- Job: carry the outer plain bearing of a combat robot's lift shaft, on the inside of a 4 mm armour plate.
- The bush is bronze, 52.07 mm outside and 15.5 mm long under a lip. It is pressed in.
- From the shaft axis: the plate has a 47 mm hole and, above it, a 26 mm slot to its top edge. Screws come from outside.
- A countershaft housing sits on the same face, centred 60 mm below and 10 mm ahead, 26 mm in radius.
- Tyres limit the length to 100 mm behind the axis and 120 mm ahead.
- Load: about 1.5 kN across the shaft at the lift's torque limit, and more in a blow.
- It sits in an open wheel bay, among dirt and damp.
- Quantity: four a year.

Space is short below the shaft and free to the front and rear, so the fixings go sideways. Four M6 threads at ±48 and ±13 mm clear both the slot and the 47 mm hole. The housing below stays 2.8 mm away from the central boss.

That boss is 64 mm across, which leaves 6 mm of metal round the 52 mm bore. Straight flanks run from it to ears of 8 mm radius, so there are no notches where a blow could start a crack.

I mill it from 6061 plate, 16 mm thick to support the whole bush. At 1.5 kN the bore sees only about 2 MPa, so aluminium is ample and saves mass. A 0.5 mm chamfer leads the bush in. The block is anodised black against damp, with bore and threads masked so that the press fit keeps its size.

CAD program (build123d, mm):

```python
"""Outer bush housing."""

import math
from build123d import *

EDGE = 0.5  # lead-in chamfer
JOURNAL = 45
BUSH_WALL = 3.5
OUTER_BLOCK_T, OUTER_BLOCK_BOLTS, OUTER_BLOCK_EAR, OUTER_BLOCK_D = 16, (96, 26), 8, 64


def polar(r, angle, about=(0, 0)):
    return (about[0] + r * math.cos(math.radians(angle)), about[1] + r * math.sin(math.radians(angle)))


def grid(w, h):
    return [(i * w / 2, j * h / 2) for i in (-1, 1) for j in (-1, 1)]


def heading(a, b):
    """The direction of the straight flank from corner circle a to corner circle b, each (x, y, radius), going anticlockwise round the outline."""
    return math.degrees(math.atan2(b[1] - a[1], b[0] - a[0]) + math.asin((a[2] - b[2]) / math.dist(a[:2], b[:2])))


def circles(d, places, mode=Mode.SUBTRACT):
    with Locations(*places):
        Circle(d / 2, mode=mode)


def eared(d, ears, r):
    """A boss with tangent flanks out to its ears."""
    corners = sorted([(0, d / 2, d / 2), (0, -d / 2, d / 2), *[(x, y, r) for x, y in ears]], key=lambda c: math.atan2(c[1], c[0]))
    wheels = [(0, 0, size) if x == 0 else (x, y, size) for x, y, size in corners]
    runs = [heading(a, b) - 90 for a, b in zip(wheels, wheels[1:] + wheels[:1])]
    with BuildSketch() as outline:
        with BuildLine():
            for k, wheel in enumerate(wheels):
                following = wheels[(k + 1) % len(wheels)]
                RadiusArc(polar(wheel[2], runs[k - 1], wheel), polar(wheel[2], runs[k], wheel), -wheel[2])
                Line(polar(wheel[2], runs[k], wheel), polar(following[2], runs[k], following))
        make_face()
    return outline.sketch


with BuildPart() as block:
    with BuildSketch():
        add(eared(OUTER_BLOCK_D, grid(*OUTER_BLOCK_BOLTS), OUTER_BLOCK_EAR))
        circles(JOURNAL + 2 * BUSH_WALL, [(0, 0)])
        circles(6, grid(*OUTER_BLOCK_BOLTS))  # M6
    extrude(amount=OUTER_BLOCK_T)
    chamfer(block.edges().filter_by(GeomType.CIRCLE).sort_by(SortBy.LENGTH)[-2:].sort_by(Axis.Z)[0], EDGE)

result = block.part
```
